- Joins a swivel caster to the tail of a rocking suspension block; one on each side of the carrier, mirrored. 300 a year.
- Datum: the rocker's pivot axis, at the middle of the block; distances run to the rear, and outwards from the block's middle.
- Block: flat top with M8 threads 83 and 23 ahead of the pivot, 18 to each side. The flat runs from 97.5 to about 5 ahead of the pivot; in front of it the block rises.
- Caster: top plate 100 × 80 with M8 holes at 80 × 60, centred 115 behind and 7 outwards. It mounts from below, level with the block's top. Its wheel trails 28.
- The arm passes a bulkhead window 21 to 25 behind the pivot, from 49 inwards to 33 outwards and from 11 below to 25 above the block's top. It rocks 3.5° each way.
- Load: 3.8 kN up at 87 behind the pivot, or 2.3 kN at 143.

Caster and block meet in one plane, so a flat plate does the job: 20 mm 6061-T6, laser-cut, with no bend or weld. The holes are drilled, for they are too small to laser cleanly in 20 mm plate.

The worst section is the rear screw row, where 3.8 kN acts 110 mm away: 417 N m. Two 9 mm holes leave 54 of the 72 mm width, so the stress is 417,000 / (54 × 20² / 6) = 116 MPa, against a yield of about 275.

The window allows 82 × 36. A 72 × 20 section leaves 5 mm at each side and 5 above, and rocking uses about 1.5 of the height. Behind the window the plate widens outwards at 45° to cover the caster's plate, with a 3 mm rim outside and behind.

The caster's four holes are tapped M8 through the plate, so no nuts are needed on top. All holes run straight through, so the same piece turned over serves the other side.

CAD program (CadQuery, mm):

```python
"""Caster arm. The rocker's tail, drawn as on the left; turned over, it is the right one.

x runs outwards from the carrier's middle, with the block's middle at 173; y runs to the rear, with the pivot at 165; z = 0 lies on the block's top.
"""

import cadquery as cq

CLEAR = {3: 3.4, 4: 4.5, 5: 5.5, 6: 6.6, 8: 9}
WINDOW_R = 8
BLOCK_X = 173
ARM_T, ARM_X, ARM_W, ARM_FRONT, ARM_SCREW_X, ARM_SCREW_Y, ARM_RIM = 20, 165, 72, 68, 18, (82, 142), 3
CASTER_X = 180
CASTER_Y = 280
CASTER_TOP, CASTER_HOLES = (100, 80, 5), (40, 30)


def pair(x, y=0):
    return [(-x, y), (x, y)]


def four(x, y, at=(0, 0)):
    return [(at[0] + a, at[1] + b) for b in (-y, y) for a in (-x, x)]


ARM_HOLES = [p for y in ARM_SCREW_Y for p in pair(ARM_SCREW_X, y)]

inner, outer, x1 = ARM_X - ARM_W / 2, ARM_X + ARM_W / 2, CASTER_X + CASTER_TOP[0] / 2 + ARM_RIM
y0, y1 = CASTER_Y - CASTER_TOP[1] / 2 - ARM_RIM, CASTER_Y + CASTER_TOP[1] / 2 + ARM_RIM

result = (
    cq.Workplane("XY")
    .polyline([(inner, ARM_FRONT), (outer, ARM_FRONT), (outer, y0 - x1 + outer), (x1, y0), (x1, y1), (inner, y1)])
    .close()
    .extrude(ARM_T)
    .edges("|Z")
    .fillet(WINDOW_R)
    .faces(">Z")
    .workplane(origin=(0, 0, 0))
    .pushPoints([(BLOCK_X + x, y) for x, y in ARM_HOLES])
    .hole(CLEAR[8])
    .pushPoints(four(*CASTER_HOLES, (CASTER_X, CASTER_Y)))
    .hole(8)
)
```
